- The fixed jaw of a rotor clamp on a robot's gripper. An air cylinder presses a steel shaft, 40 to 60 mm across, down on it.
- Datum: the cylinder's plane across the gripper, with x measured from the gripper's middle.
- The push acts at x = 10 mm: 1,870 N, every cycle.
- The jaw hangs under the end of an aluminium hook. That end face lies at x = 72 to 92 mm, and runs from 71 mm behind the datum plane to 22.5 mm in front. It is level with the jaw's upper face.
- The shaft needs a bearing length of at least 40 mm.
- Coolant mist; the jaw may wear and need changing.
- 1,500 a year.

The shaft pushes the jaw away from the hook, so it works as a cantilever. From the push to the screws is 72 mm, which makes 135 Nm. There the holes and sunk heads leave a plate 45 mm wide and 15 thick a section modulus of about 645 mm³, so it bears some 210 MPa. S355 takes that below its yield point, though fatigue at the holes is still to be tested, and stands the shafts' wear better than aluminium would.

The plate runs from x = −15 to 92 mm, so it supports the shaft on both sides of the push and covers the hook's end. Its width gives the shaft 45 mm to lie on.

Two M8 screws at x = 82 mm, 24 mm apart, hold it from below. The plate pries about its outer edge, so each screw sees 1,870 × 82 / 10 / 2 = 7.7 kN, well within a high-strength M8. Their heads are sunk 8 mm, flush with the underside.

The outline is laser-cut, the holes drilled and the steel blackened. A worn jaw comes off with two screws.

The model, in build123d:

```python
"""Hook toe, drawn upside down: z = 0 is the upper face, which takes the shaft and meets the hook, and z runs down from it. y = 0 is the cylinder's plane."""

import math
from dataclasses import dataclass
from build123d import *

CLEAR = {3: 3.4, 4: 4.5, 5: 5.5, 6: 6.6, 8: 9, 10: 11, 12: 13.5, 16: 17.5}
SEAT = {3: 6.5, 4: 8, 5: 10, 6: 11, 8: 15, 10: 18, 12: 20, 16: 28}
WAYS = {"+X": (1, 0, 0), "-X": (-1, 0, 0), "+Y": (0, 1, 0), "-Y": (0, -1, 0), "+Z": (0, 0, 1), "-Z": (0, 0, -1)}
ACROSS = {"+X": "+Y", "-X": "-Y", "+Y": "-X", "-Y": "+X", "+Z": "+X", "-Z": "-X"}


def facing(way, x=0, y=0, z=0):
    """The work plane through a point that looks that way. Its y is the piece's z, or y on a level plane."""
    return Plane((x, y, z), x_dir=WAYS[ACROSS[way]], z_dir=WAYS[way])


def polar(radius, angle):
    return radius * math.cos(math.radians(angle)), radius * math.sin(math.radians(angle))


def rounded(x0, y0, x1, y1, r):
    return [(x0 + r, y0 + r, r), (x1 - r, y0 + r, r), (x1 - r, y1 - r, r), (x0 + r, y1 - r, r)]


def belt(circles, inset=0.0):
    """The outline of a belt laid anticlockwise round circles (x, y, r); it leaves those with r < 0 outside."""
    wheels = [(Vector(x, y), r - inset) for x, y, r in circles]
    if len(wheels) == 1:
        return Wire.make_circle(wheels[0][1], Plane(wheels[0][0]))
    leave = [math.degrees(math.atan2((b - a).Y, (b - a).X) - math.acos((ra - rb) / (b - a).length))
             for (a, ra), (b, rb) in zip(wheels, wheels[1:] + wheels[:1])]
    edges = []
    for k, ((a, ra), (b, rb)) in enumerate(zip(wheels, wheels[1:] + wheels[:1])):
        wrap = (leave[k] - leave[k - 1]) % (360 if ra > 0 else -360)
        arc = [a + Vector(*polar(ra, leave[k - 1] + wrap * f)) for f in (0, 0.5, 1)]
        edges += [Edge.make_three_point_arc(*arc), Edge.make_line(arc[2], b + Vector(*polar(rb, leave[k])))]
    return Wire(edges)


def outline(points):
    """A face through corners (x, y) or (x, y, radius)."""
    face = Face(Wire.make_polygon([p[:2] for p in points]))
    for x, y, r in (p for p in points if len(p) == 3):
        face = face.fillet_2d(r, [face.vertices().sort_by_distance((x, y, 0))[0]])
    return face


def spun(points, plane=Plane.XY):
    """A body of revolution about the plane's normal, from corners (r, z) or (r, z, radius)."""
    section = Plane(plane.origin, x_dir=plane.x_dir, z_dir=-plane.y_dir)
    return Solid.revolve(section * outline(points), 360, Axis(plane.origin, plane.z_dir))


@dataclass
class Holes:
    """Drilled holes below the plane. thread: tapped M d so deep. seat: counterbored so wide from above down to the plane."""
    plane: Plane
    points: list
    d: float
    depth: float
    thread: float = 0
    seat: float = 0
    above: float = 0
    reamed: bool = False
    pitch: float = 0

    def cuts(self):
        r = (self.d - self.pitch) / 2
        top = max(self.seat, self.d) / 2
        wall = [(r, -self.thread), (self.d / 2, -self.thread)] if 0 < self.thread < self.depth else [(self.d / 2, -self.depth)] * bool(self.thread)
        mouth = [(self.d / 2, 0), (top, 0)] if self.seat else []
        hole = spun([(0, -self.depth - r * math.tan(math.radians(20))), (r, -self.depth), *wall, *mouth, (top, self.above), (0, self.above)])
        return [place * hole for place in self.places()]

    def places(self, lift=0.0):
        return [self.plane.location * Pos(x, y, lift) for x, y in self.points]

    def threads(self):
        return [{"male": False, "d": self.d, "pitch": self.pitch, "from": list(a.position), "to": list(b.position)}
                for a, b in zip(self.places(), self.places(-self.thread))]


def passed(plane, points, size, depth, sunk=0):
    """Clearance holes for screws whose heads bear on the plane, sunk so far under the face."""
    return Holes(plane, points, CLEAR[size], depth, seat=SEAT[size] if sunk else 0, above=sunk)


def machine(work):
    """Cuts a piece's faces, seats and holes from the part that is being built."""
    if work:
        add([cut for feature in work.values() for cut in feature.cuts()], mode=Mode.SUBTRACT)


@dataclass
class Plate:
    """A flat piece on z = 0: its outline, the openings that are cut with it, and what is drilled or milled afterwards."""
    edge: Face
    thickness: float
    openings: list = ()
    work: dict = None

    def profile(self):
        with BuildSketch() as sketch:
            add(self.edge)
            if self.openings:
                add(self.openings, mode=Mode.SUBTRACT)
        return sketch.sketch

    def part(self):
        with BuildPart() as plate:
            extrude(self.profile(), self.thickness, dir=(0, 0, 1))
            machine(self.work or {})
        return plate.part


def shape(circles, inset=0.0):
    return Face(belt(circles, inset))


HOOK_TOE = Plate(shape(rounded(-15, -22.5, 92, 22.5, 4)), 15, work={"screws": passed(facing("+Z", z=7), [(82, -12), (82, 12)], 8, 8, 8)})

result = HOOK_TOE.part()
```
